- Outer shell of a thin laptop's lid. Everything else in the lid is fixed inside it, and the user lifts the lid by its rim.
- Datum: lid centre; y points away from the hinge edge, z inward from the outer back face.
- Closes flush with a base of 324 x 226 mm with 14 mm corners.
- A display 306 x 177.5 x 3 mm, centred at y = 6.5, needs a flat floor under all of it.
- A plastic frame reaches z = 4.3; its sides must be hidden.
- Two stiff hinge mounts lie inside it from x = ±93.5 to ±158. Each is an aluminium casting glued to the shell, with a rail 4.5 mm wide up the side to y = 50, and brings in 1.65 N m about an axis along x, half the moment of 15 N at the lid's top edge.
- Two rubber feet, 5 mm wide, straddle the lower rim at x = ±114.5 and must not pull off.
- The mounts' glue, three earthing gaskets and two antenna foils need bare metal inside.
- The whole lid may be 6.5 mm thick, so every tenth counts.
- 200,000 a year, at a low price; white.

The shell must be thin, stiff and cheap in large numbers. I draw it from 0.8 mm aluminium 5052-H32, then trim, notch and deburr it, and paint the outside with the inside masked. The hinges' moment comes in over the mounts' 2 × 64.5 mm, where the sheet alone would see 3,300 N mm / (129 × 0.8² / 6) = 240 MPa, past its yield of about 190. So the shell needs the mounts' rails: one rail and the sheet glued under it, together about 4.3 mm wide and 4 mm deep, take 1,650 N mm / (4.3 × 4² / 6) = 144 MPa, below the casting's yield of about 160. Beyond the rails less than a third of the moment is left, 69 MPa over the same 129 mm of sheet.

The edge is a 15 mm sweep through 25 degrees, then a 3.2 mm radius, then a short wall at 85 degrees. The wall opens outward, so the shell leaves the die, and the inside radius of 2.4 mm is three thicknesses. This edge takes 8.2 mm a side and leaves a flat floor of about 307.6 x 209.6 mm, enough for the display.

The rim stands 4.5 mm high and hides the frame's 4.3. Two dovetail notches hold the feet: 1.1 mm deep, 2.1 mm wide at the mouth and 3.1 near the root, so rubber that fills them can't lift straight out.

CAD program (OpenSCAD, mm):

```openscad
// Back cover.

$fn = 96;

WIDTH = 324;
LENGTH = 226;
CORNER = 14;
RIM = 4.5;
SHEET = 0.8;

// the back's profile
SWEEP_R = 15;
SWEEP_ANGLE = 25;
EDGE_R = 3.2;
WALL_ANGLE = 85;

FOOT = [5, 2.7, 2.5];
FOOT_X = 114.5;
DOVETAIL = [[-1, RIM + 0.1], [-1.8, 3.4], [1.8, 3.4], [1, RIM + 0.1]];  // keys a foot into the rim; x, z
DOVETAIL_R = 0.3;

ARC_STEPS = 16;
EPS = 0.1;

// The point of an arc at so many degrees up from its lowest point.
function on_arc(center, radius, angle) =
    center + radius * [sin(angle), -cos(angle)];

// The solid form of the cover, inset by so much.
module dish(inset, top = RIM) {
    rise = SWEEP_R - (SWEEP_R - EDGE_R) * cos(SWEEP_ANGLE) - EDGE_R * cos(WALL_ANGLE);
    edge = (SWEEP_R - EDGE_R) * sin(SWEEP_ANGLE) + EDGE_R * sin(WALL_ANGLE)
        + (RIM - rise) / tan(WALL_ANGLE);

    // the flat's straight sides end at (a, b)
    a = WIDTH / 2 - CORNER;
    b = LENGTH / 2 - CORNER;

    // the curved border, turned around each corner of the flat
    wide = [CORNER - edge, SWEEP_R];
    tight = on_arc(wide, SWEEP_R - EDGE_R, SWEEP_ANGLE);
    side = on_arc(tight, EDGE_R - inset, WALL_ANGLE);
    border = concat(
        [[0, inset]],
        [for (i = [0:ARC_STEPS])
            on_arc(wide, SWEEP_R - inset, SWEEP_ANGLE * i / ARC_STEPS)],
        [for (i = [1:ARC_STEPS])
            on_arc(tight, EDGE_R - inset,
                   SWEEP_ANGLE + (WALL_ANGLE - SWEEP_ANGLE) * i / ARC_STEPS)],
        [[side.x + (top - side.y) / tan(WALL_ANGLE), top], [0, top]]
    );

    hull()
        for (x = [-a, a], y = [-b, b])
            translate([x, y, 0])
                rotate_extrude()
                    polygon(border);
}

// Only the two lowest corners are rounded.
module dovetail() {
    hull() {
        offset(r = DOVETAIL_R)
            offset(delta = -DOVETAIL_R)
                polygon(DOVETAIL);
        polygon([DOVETAIL[0], [0, DOVETAIL[1].y], DOVETAIL[3]]);
    }
}

module keys() {
    for (x = [-FOOT_X, FOOT_X])
        translate([x, -LENGTH / 2, 0])
            rotate([90, 0, 0])
                linear_extrude(height = 2 * FOOT[1], center = true)
                    dovetail();
}

module back_cover() {
    difference() {
        dish(0);
        dish(SHEET, RIM + EPS);
        keys();
    }
}

back_cover();
```
